This cap closes the rod end of a 10 bar air cylinder and fixes it to a machine. From its mounting face, the 46 mm square barrel with its 32 mm bore begins at 26 mm. Ahead of the face it centres in a 30 H11 bracket and may stand out 18.5 mm. On the axis it holds a bush 16 x 16 mm for a 12 mm rod, a snap-in rod seal 20 x 9 mm, and a floating collar 23 x 3.2 mm. An O-ring 29.5 x 1.5 mm seals the cap in the barrel's bore. The collar seals on a 16 mm spear that comes within 11 mm of the face. Four nuts on a 32.5 mm square, with 10 mm heads 4.8 mm high and 8 mm tails, press with up to 2.7 kN each at 20 °C. One side takes a G1/8 fitting and an M4 x 0.5 needle valve with its snap ring. On the others, switch feet 24 mm long and 5.3 mm deep slide out of the barrel, 6.25 mm either side of centre. Yearly need: 20,000.

So many recesses and cores at 20,000 a year call for die casting, in A380, with machining for end faces, fits, threads and air holes. The corner bosses have 1° of draft, the spear pocket 1.8° and the tie holes 2.1°.

Each nut head bears on the ring between 10 and 8.1 mm, 27 mm², so 2.7 kN gives 100 MPa, below the alloy's yield of about 160 MPa. At 80 °C the load roughly doubles, so the seat is to be tested hot.

The bush goes in from the barrel side, against a shoulder that separates it from the seal. The pocket narrows to 16.4 mm, so the bush still passes. Its 17.6 mm rim backs the collar, a 21.5 mm lip keeps the collar in, and five flutes lead air past the spear.

Three side recesses, 19.6 mm wide at the barrel, let the switches out. Small cored pockets beside the port thin the metal there, since a solid block would be porous.

CAD program (build123d, mm):

```python
"""Front cap."""

from math import cos, radians, sin, sqrt, tan
from build123d import *

BORE = 32
SQUARE = 46
HALF = SQUARE / 2
CAP_L = 26
TIE_PITCH = 32.5
TIE_AT = TIE_PITCH / 2
REGISTER_D = 30 - 0.1  # 30 d11, for a bracket's 30 H11
FRONT_REGISTER_L = 5
NOSE_L = 18
EDGE = 0.3
LEAD_IN = 0.5
TAP_LEAD = 2.5  # pitches by which a blind thread runs out beyond its full length
SLOT_SIDES = (180, 270, 0)  # near side, underside, far side
SLOT_AT = 6.25
SLOT_W = 6.5
CAP_DRAFT = 1
RECESS_DRAFT = 1.5
CHANNEL_PLAY = 0.3  # a side, so that a switch slides out through the cap
RECESS_W = 2 * (SLOT_AT + CHANNEL_PLAY) + SLOT_W
RECESS_FLOOR = 16.8
BOSS_ROLL = (0.1, 2.8)  # how far a boss's flank rolls in: at the barrel, at the mounting face
PAD_W = 31
PAD_RUN_OUT = 8  # degrees of the corner that the port pad's flank takes
ROOT_R, CREST_R = 1, 0.5
RIB_L, RIB_W, RIB_TIP_W, RIB_FALL = 11.5, 5.6, 4.3, 2.8
NOSE_ROOT_D, NOSE_TIP_D, NOSE_STEP_L, NOSE_CHAMFER = 27.4, 26.8, 1.3, 1
NOSE_BLEND_R, REGISTER_ROOT_R = 1, 0.4
SPIGOT_D, SPIGOT_L = BORE - 0.1, 6
SPIGOT_END = CAP_L + SPIGOT_L
SPIGOT_GROOVE_D, SPIGOT_GROOVE_W, SPIGOT_GROOVE_AT = 29.6, 2, CAP_L + 3.2
POCKET_D, POCKET_DRAFT, POCKET_R = 17.6, 1.8, 0.5  # close round the spear, so that its rim backs the collar
FLUTE_ANGLES, FLUTE_W, FLUTE_REACH = (39, 67, 135, 225, 315), 3, 10.5
CORE_DRAFT, CAST_STOCK = 5, 0.5
FACE_POCKETS = ((0, 17.9, 17, 4.4, 6.5), (4.8, 17.9, 7.2, 4.2, 12))  # in the mounting face
SEAM_POCKET = (0, 19.2, 19, 4, 4.3)  # under the barrel's end
KEEPER_D, KEEPER_T = 21.5, 1.2  # the lip that keeps the cushion collar
COLLAR_GROOVE_D, COLLAR_GROOVE_W = 23.6, 3.5
COLLAR_GROOVE_AT = SPIGOT_END - KEEPER_T - COLLAR_GROOVE_W
SEAL_D, SEAL_L = 20, 9
SEAL_FLOOR = SEAL_L - NOSE_L
SEAL_GROOVE_D, SEAL_GROOVE_W, SEAL_GROOVE_AT = 21.8, 2, 2
TIE_SEAT_D, TIE_SEAT_DEPTH = 10.4, 5
TIE_CORE_D, TIE_CORE_DRAFT = 8.8, 2.1  # cored from the barrel side
TIE_HOLE_D, TIE_HOLE_END = 8.1, TIE_SEAT_DEPTH + 1.5  # drilled to guide the sleeve nut
PORT_AT, PORT_SIDE = 14, -5.5
PORT_D, PORT_PITCH, PORT_CORE_D, PORT_MOUTH_D = 9.728, 0.907, 8.8, 11
PORT_THREAD_L, PORT_DEPTH = 8, 12
PORT_TAP_DEPTH = PORT_THREAD_L + TAP_LEAD * PORT_PITCH
PASSAGE_D, PASSAGE_DEPTH = 5, 21
VALVE_AT, VALVE_SIDE = 17, PORT_SIDE + 13
WELL_D, WELL_DEPTH = 7, 4.3  # bore and groove for a snap ring DIN 7993 B7, which keeps the screw in
RETAINER_WIRE = 0.8
RETAINER_DEPTH = 1.6
RETAINER_GROOVE_D, RETAINER_GROOVE_W = WELL_D + RETAINER_WIRE, 0.9
RETAINER_GROOVE_DEPTH = RETAINER_DEPTH - RETAINER_WIRE / 2 + RETAINER_GROOVE_W
GLAND_D, GLAND_DEPTH = 6, 8.2
GLAND_MOUTH_D = WELL_D - 0.1  # 30 degree lead-in, wider than the O-ring
GLAND_PILOT_D, GLAND_PILOT_DEPTH = GLAND_D - 0.2, GLAND_DEPTH + 0.5
VALVE_D, VALVE_PITCH, VALVE_THREAD_DEPTH = 4, 0.5, 13.25
VALVE_TAP_DEPTH = VALVE_THREAD_DEPTH + TAP_LEAD * VALVE_PITCH
VALVE_CORE_D = VALVE_D - VALVE_PITCH
SEAT_DEPTH, THROAT_D, THROAT_DEPTH = 15.3, 1.6, 21.5
BYPASS_D, BYPASS_DEPTH = 1.7, 13.2
BYPASS_SIDE = sqrt(((COLLAR_GROOVE_D + SPIGOT_GROOVE_D) / 4) ** 2 - (HALF - BYPASS_DEPTH) ** 2)
BUSH_SEAT_D, BUSH_L = 16, 16
SHOULDER_D, SHOULDER_T = 14, 1.2
BUSH_AT = SEAL_FLOOR + SHOULDER_T
FRONT_POCKET_FLOOR = BUSH_AT + BUSH_L + LEAD_IN
FROM_BASE = (Align.CENTER, Align.CENTER, Align.MIN)
INWARD = (Align.MAX, Align.CENTER)
SEAM_FACE = Pos(Z=CAP_L) * Rot(Y=180)
PORT_PLANE = Plane((PORT_SIDE, HALF, PORT_AT), z_dir=(0, 1, 0))
VALVE_PLANE = Plane((VALVE_SIDE, HALF, VALVE_AT), z_dir=(0, 1, 0))


def half_section(*points):
    """Half the section of a round piece, from (diameter, z) points."""
    with BuildSketch(Plane.XZ) as section:
        with BuildLine():
            Polyline([(d / 2, z) for d, z in points], close=True)
        make_face()
    return section.sketch


def band(inner, outer, start, width):
    """Half the section of a plain ring or groove."""
    return half_section((inner, start), (outer, start), (outer, start + width), (inner, start + width))


def cap_section(z):
    """A cap's outline at z from its mounting face: port pad, four bosses, three recesses."""
    depth = CAP_L - z
    side = HALF - depth * tan(radians(CAP_DRAFT))
    boss_r = side - TIE_AT
    wall = RECESS_W / 2 + depth * tan(radians(CAP_DRAFT))
    floor = RECESS_FLOOR - depth * tan(radians(RECESS_DRAFT))
    crest = side - BOSS_ROLL[0] - (BOSS_ROLL[1] - BOSS_ROLL[0]) * (depth / CAP_L) ** 2
    pad_foot = (TIE_AT + boss_r * sin(radians(PAD_RUN_OUT)), TIE_AT + boss_r * cos(radians(PAD_RUN_OUT)))
    with BuildSketch(Plane.XY.offset(z)) as section:
        with BuildLine():
            Polyline((0, HALF), (PAD_W / 2, HALF), pad_foot)
            RadiusArc(pad_foot, (side, TIE_AT), boss_r)
            TangentArc((side, TIE_AT), (crest, wall), tangent=(0, -1))
            Polyline((crest, wall), (floor, wall), (floor, -wall), (crest, -wall))
            TangentArc((side, -TIE_AT), (crest, -wall), tangent=(0, 1))
            RadiusArc((side, -TIE_AT), (TIE_AT, -side), boss_r)
            TangentArc((TIE_AT, -side), (wall, -crest), tangent=(-1, 0))
            Polyline((wall, -crest), (wall, -floor), (0, -floor))
            mirror(about=Plane.YZ)
        make_face()
        for out, radius in ((floor, ROOT_R), (crest, CREST_R)):
            corners = [v for v in section.vertices()
                       if (Vector(sorted((abs(v.X), abs(v.Y)))) - Vector(wall, out)).length < 0.01]
            fillet(corners, radius)
    return section.sketch


def rib_section(z):
    """Section of the rib that carries the land between two slots into the cap, on the +X side."""
    depth = CAP_L - z
    fade = 0.25 * depth / RIB_L + 0.75 * (depth / RIB_L) ** 2
    top = HALF - RIB_FALL * fade
    flank = (RIB_W - (RIB_W - RIB_TIP_W) * fade) / 2
    root = RECESS_FLOOR - depth * tan(radians(RECESS_DRAFT)) - 0.05
    with BuildSketch(Plane.XY.offset(z)) as section:
        with Locations((root, 0)):
            Rectangle(top - root, 2 * flank, align=(Align.MIN, Align.CENTER))
            Rectangle(ROOT_R, 2 * flank + 3 * ROOT_R, align=INWARD)
        fillet(section.vertices().group_by(Axis.X)[1].sort_by(Axis.Y)[1:3], ROOT_R)
        fillet(section.vertices().group_by(Axis.X)[-1], CREST_R)
    return section.sketch


def pocket_core(across, up, length, width, depth):
    """The drafted room of a pocket that opens at z = 0."""
    with BuildPart() as core:
        with BuildSketch(Plane.XY.offset(-CAST_STOCK)):
            with Locations((across, up)):
                SlotOverall(length, width)
        extrude(amount=depth + CAST_STOCK, taper=CORE_DRAFT)
        fillet(core.edges().group_by(Axis.Z)[-1], CREST_R)
    return core.part


def tie_core(start, end):
    """The drafted room of a tie hole between two heights."""
    start_d, end_d = (TIE_CORE_D + 2 * tan(radians(TIE_CORE_DRAFT)) * (z - TIE_SEAT_DEPTH) for z in (start, end))
    with BuildPart() as core:
        revolve(half_section((0, start), (start_d, start), (end_d, end), (0, end)), Axis.Z)
    return core.part


def spear_pocket(floor, mouth):
    """The cored room that takes a cushion spear, between two heights; its flutes go down to the mounting face's level."""
    floor_d, mouth_d = (POCKET_D + 2 * tan(radians(POCKET_DRAFT)) * (z - COLLAR_GROOVE_AT) for z in (floor, mouth))
    with BuildPart() as flute:
        with BuildSketch(Plane.XY.offset(mouth)):
            SlotOverall(FLUTE_REACH + (mouth_d - POCKET_D) / 2, FLUTE_W + mouth_d - POCKET_D, align=(Align.MIN, Align.CENTER))
        extrude(amount=-mouth, taper=POCKET_DRAFT)
        fillet(flute.edges().group_by(Axis.Z)[0], POCKET_R)
    with BuildPart() as pocket:
        revolve(half_section((0, floor), (floor_d, floor), (mouth_d, mouth), (0, mouth)), Axis.Z)
        fillet(pocket.edges().sort_by(Axis.Z)[0], POCKET_R)
        with Locations([Rot(Z=angle) for angle in FLUTE_ANGLES]):
            add(flute.part)
    return pocket.part


def cap_block(stock=0):
    """The cast body, with so much stock on its two end faces."""
    with BuildPart() as rib:
        loft([rib_section(z) for z in (CAP_L - RIB_L, CAP_L - (RIB_L - stock) / 2, CAP_L + stock)])
    with BuildPart() as block:
        loft([cap_section(z) for z in (-stock, CAP_L / 2, CAP_L + stock)])
        with Locations([Rot(Z=side) for side in SLOT_SIDES]):
            add(rib.part)
    return block.part


def machined_cap():
    """The body with its spigot, collar groove, cored pockets, tie holes, port, cushion valve and bypass."""
    block, tie_hole = cap_block(), tie_core(TIE_HOLE_END, CAP_L)
    with BuildPart() as cap:
        add(block)
        # Spigot with the groove for the barrel's O-ring
        revolve(half_section((0, CAP_L), (SPIGOT_D, CAP_L), (SPIGOT_D, SPIGOT_END - LEAD_IN),
                             (SPIGOT_D - 2 * LEAD_IN, SPIGOT_END), (0, SPIGOT_END)), Axis.Z)
        revolve(band(SPIGOT_GROOVE_D, BORE, SPIGOT_GROOVE_AT - SPIGOT_GROOVE_W / 2, SPIGOT_GROOVE_W),
                Axis.Z, mode=Mode.SUBTRACT)
        # Groove in which the cushion collar floats
        keeper = SPIGOT_END - KEEPER_T
        revolve(half_section((0, COLLAR_GROOVE_AT), (COLLAR_GROOVE_D, COLLAR_GROOVE_AT), (COLLAR_GROOVE_D, keeper),
                             (KEEPER_D, keeper), (KEEPER_D, SPIGOT_END - EDGE), (KEEPER_D + 2 * EDGE, SPIGOT_END),
                             (0, SPIGOT_END)), Axis.Z, mode=Mode.SUBTRACT)
        # Pockets that keep the port block sound
        for pocket in FACE_POCKETS:
            add(pocket_core(*pocket), mode=Mode.SUBTRACT)
        with Locations(SEAM_FACE):
            add(pocket_core(*SEAM_POCKET), mode=Mode.SUBTRACT)
        # Tie holes, with the seats of the sleeve nuts
        with GridLocations(TIE_PITCH, TIE_PITCH, 2, 2):
            add(tie_hole, mode=Mode.SUBTRACT)
            with Locations(Plane.YX):
                CounterSinkHole(TIE_SEAT_D / 2, TIE_SEAT_D / 2 + EDGE, TIE_SEAT_DEPTH, 90)
                Hole(TIE_HOLE_D / 2, TIE_HOLE_END)
        # Port, and its passage to the pocket
        with Locations(PORT_PLANE):
            CounterSinkHole(PORT_D / 2, PORT_MOUTH_D / 2, PORT_TAP_DEPTH, 90)
            Hole(PORT_CORE_D / 2, PORT_DEPTH)
            Hole(PASSAGE_D / 2, PASSAGE_DEPTH)
        # Cushion valve: well with the snap ring's groove, gland, thread, chamber, and the throat into the pocket
        with Locations(VALVE_PLANE):
            CounterSinkHole(WELL_D / 2, WELL_D / 2 + EDGE, WELL_DEPTH, 90)
            with Locations((0, 0, -RETAINER_GROOVE_DEPTH)):
                Cylinder(RETAINER_GROOVE_D / 2, RETAINER_GROOVE_W, align=FROM_BASE, mode=Mode.SUBTRACT)
            with Locations((0, 0, -WELL_DEPTH)):
                CounterSinkHole(GLAND_D / 2, GLAND_MOUTH_D / 2, GLAND_DEPTH - WELL_DEPTH, 60)
            Hole(GLAND_PILOT_D / 2, GLAND_PILOT_DEPTH)
            Hole(VALVE_D / 2, VALVE_TAP_DEPTH)
            Hole(VALVE_CORE_D / 2, SEAT_DEPTH)
            Hole(THROAT_D / 2, THROAT_DEPTH)
        # Bypass from the cylinder's chamber to the valve
        with Locations((BYPASS_SIDE, HALF - BYPASS_DEPTH, VALVE_AT)):
            Cylinder(BYPASS_D / 2, SPIGOT_END - VALVE_AT, align=FROM_BASE, mode=Mode.SUBTRACT)
    return cap.part


def nose_section(*points):
    """Half the section of the nose, blended at both ends of its cast taper."""
    with BuildSketch(Plane.XZ) as section:
        with BuildLine():
            Polyline([(d / 2, z) for d, z in points], close=True)
        make_face()
        fillet(section.vertices().filter_by_position(Axis.X, NOSE_TIP_D / 2 - EDGE, NOSE_ROOT_D / 2 + EDGE), NOSE_BLEND_R)
    return section.sketch


def register_root():
    """Half the section of the blend between a register and its mounting face."""
    with BuildSketch(Plane.XZ) as section:
        with Locations((REGISTER_D / 2 + REGISTER_ROOT_R, -REGISTER_ROOT_R)):
            Rectangle(REGISTER_ROOT_R, REGISTER_ROOT_R, align=(Align.MAX, Align.MIN))
            Circle(REGISTER_ROOT_R, mode=Mode.SUBTRACT)
    return section.sketch


body = machined_cap()
with BuildPart() as cap:
    add(body)
    # Register and nose
    revolve(nose_section((0, 0), (REGISTER_D, 0), (REGISTER_D, -FRONT_REGISTER_L),
                         (NOSE_ROOT_D, -FRONT_REGISTER_L - NOSE_STEP_L), (NOSE_TIP_D, NOSE_CHAMFER - NOSE_L),
                         (NOSE_TIP_D - 2 * NOSE_CHAMFER, -NOSE_L), (0, -NOSE_L)), Axis.Z)
    revolve(register_root(), Axis.Z)
    # Spear pocket, seal housing and bush seat
    add(spear_pocket(FRONT_POCKET_FLOOR, COLLAR_GROOVE_AT), mode=Mode.SUBTRACT)
    revolve(half_section((0, -NOSE_L), (SEAL_D + 2 * EDGE, -NOSE_L), (SEAL_D, LEAD_IN - NOSE_L), (SEAL_D, SEAL_FLOOR),
                         (SHOULDER_D, SEAL_FLOOR), (SHOULDER_D, BUSH_AT), (BUSH_SEAT_D, BUSH_AT), (BUSH_SEAT_D, BUSH_AT + BUSH_L),
                         (BUSH_SEAT_D + EDGE, FRONT_POCKET_FLOOR + POCKET_R), (0, FRONT_POCKET_FLOOR + POCKET_R)),
            Axis.Z, mode=Mode.SUBTRACT)
    revolve(band(SEAL_D, SEAL_GROOVE_D, SEAL_GROOVE_AT - NOSE_L, SEAL_GROOVE_W), Axis.Z, mode=Mode.SUBTRACT)

result = cap.part
```
